- Shaft of a quadcopter motor that turns anticlockwise, seen from above, at 20,500 rpm.
- Datum: motor axis, z = 0 at the motor's mounting face, mm.
- Runs in two 3 mm bore ball bearings with outer end faces at z = 0 and 12; their inner rings are 4.4 across. The bell must pull off by hand once a clip is out.
- Bell cap: bore 5, from z = 13.5 to 18, fixed to the shaft for good.
- Propeller: bore 5.03, from z = 18 to 25. An M5 lock nut, 5.5 high, clamps it; drag should tighten the nut.
- Below the bearings: a washer 0.3 thick and a DIN 6799 clip, size 2.3, in a hole 8 across and 6 deep.
- The propeller pulls up with 7.4 N.
- Dry outdoor use; 2,000 a year.

Bearings and a press fit both need a hard, accurate surface, and the shaft works outdoors. I choose 420 stainless steel: turned, hardened, then ground.

The journal is 2.99 mm, so it slides through the 3 mm inner rings. A step of 4.2 mm rests on the upper ring, just inside that ring's 4.4 mm, so it can't rub the shield. Below, a groove 0.7 mm wide takes the clip. At its 2.3 mm core the 7.4 N pull is under 2 MPa.

Above the step, a 6.5 mm collar stops the cap, and the seat is 5.03 mm for a press fit. The nut's clamping force closes between collar and nut and never reaches the bearings.

The M5 thread is right-hand, since drag on an anticlockwise propeller turns the nut clockwise. It starts at z = 23, 2 mm inside the hub, so the nut can draw down fully. The top end has a 2 mm hole, 5 mm deep.

In a crash the thin journal will bend first.

The model, in CadQuery:

```python
"""Shaft RH. Right-hand and left-hand shafts differ only in their thread."""

from math import radians, tan
import cadquery as cq

SEAT_Z = 18
COLUMN_H = 12
BEARING_BORE = 3
RECESS_Z = 13.5
SHAFT_D = 5
SHAFT_OUT = 14
THREAD_CHAMFER = 0.6
HOLLOW_D, HOLLOW_L, DRILL_POINT = 2, 5, 140  # the shaft's end is hollow, to a depth
COLLAR_D, COLLAR_T, STEP_D = 6.5, 0.9, 4.2
WASHER_T = 0.3
CLIP_GROOVE = 2.3
GROOVE_W = 0.7
SHAFT_TAIL = 1
PRESS = 0.03
LEAD_IN = 0.3
JOURNAL_D = BEARING_BORE - 0.01  # the shaft slides through the inner rings
GROOVE_Z = -WASHER_T - GROOVE_W
SHAFT_END, SHAFT_TOP = GROOVE_Z - SHAFT_TAIL, SEAT_Z + SHAFT_OUT


def turned(profile):
    """A round piece from its half section (radius, height)."""
    return cq.Workplane("XZ").polyline(profile).close().revolve(360, (0, 0, 0), (0, 1, 0))


journal, seat, prop, c = JOURNAL_D / 2, (SHAFT_D + PRESS) / 2, SHAFT_D / 2, LEAD_IN
collar, hollow, floor = RECESS_Z - COLLAR_T, HOLLOW_D / 2, SHAFT_TOP - HOLLOW_L

result = turned([(0, SHAFT_END), (journal - c, SHAFT_END), (journal, SHAFT_END + c), (journal, GROOVE_Z), (CLIP_GROOVE / 2, GROOVE_Z),
               (CLIP_GROOVE / 2, -WASHER_T), (journal, -WASHER_T), (journal, COLUMN_H), (STEP_D / 2, COLUMN_H), (STEP_D / 2, collar), (COLLAR_D / 2, collar),
               (COLLAR_D / 2, RECESS_Z), (seat, RECESS_Z), (seat, SEAT_Z - c), (prop, SEAT_Z), (prop, SHAFT_TOP - THREAD_CHAMFER),
               (prop - THREAD_CHAMFER, SHAFT_TOP), (hollow, SHAFT_TOP), (hollow, floor), (0, floor - hollow / tan(radians(DRILL_POINT / 2)))])
```
